Greased pins in a grapple must not turn in the plates that hold them, or they would wear the plates instead of the bushes. Design the piece that locks a pin to its plate.

- Pin: 34.92 mm, of 42CrMo4, standing 8 mm out of the plate, with a 4 mm bevel round its end. It is hardened along its shank after the two are joined.
- Plate: has a tapped M10 hole 38 mm from the pin's axis.
- Friction tries to turn the pin with up to 600 Nm.
- On one of the four pins a wall of the grapple's frame stands 23.5 mm in front of the plate, and the screw's head takes 10 mm of that. This pin is fitted and drawn only while its shell is out of the frame, clear of the wall.
- The screw must be undone with a hand tool, and the pin then drawn out by this piece's side.
- 1,200 a year.

600 Nm at 38 mm puts 15.8 kN on the screw. Against an M10 shank, 8 mm of plate sees 15,800 / (10 × 8) = 197 MPa, which S355 bears. Flag and screw head together stand 18 mm high and clear the near wall by 5.5 mm. That is room to move but not for the screw's 8 mm key, so on that pin the shell comes out of the frame before the screw is undone.

It is laser-cut from 8 mm S355: a ring of radius 24 mm round the pin, tapering to a tip of radius 11 mm round the screw. The 35.3 mm hole slips over the pin. Flag and pin end are flush, so the pin's bevel forms a groove that the weld fills. Plain S355 welds easily and stays soft when the pin is hardened. The pin's 42CrMo4 would crack beside a cold weld, so the pin is preheated to about 250 °C and cools slowly afterwards.

The screw's hole is 11 mm, which forgives small errors in the tapped hole's place.

The part in CadQuery (millimetres):

```python
"""Pin flag."""

from math import acos, cos, degrees, radians, sin
import cadquery as cq


def polar(r, angle, about=(0, 0)):
    return about[0] + r * cos(radians(angle)), about[1] + r * sin(radians(angle))


PIN_D = 35
FLAG_T = 8
FLAG_R = 24
FLAG_REACH = 38
FLAG_TIP_R = 11

# direction from each centre to where the straight sides touch the arcs
touch = degrees(acos((FLAG_R - FLAG_TIP_R) / FLAG_REACH))
tip = (FLAG_REACH, 0)

flag = (
    cq.Workplane("XY")
    .moveTo(*polar(FLAG_R, -touch))
    .lineTo(*polar(FLAG_TIP_R, -touch, tip))
    .threePointArc((FLAG_REACH + FLAG_TIP_R, 0), polar(FLAG_TIP_R, touch, tip))
    .lineTo(*polar(FLAG_R, touch))
    .threePointArc((-FLAG_R, 0), polar(FLAG_R, -touch))
    .close()
    .extrude(FLAG_T)
    .faces(">Z")
    .workplane(origin=(0, 0, 0))
    .hole(PIN_D + 0.3)
    .moveTo(*tip)
    .hole(11)
)

result = flag
```
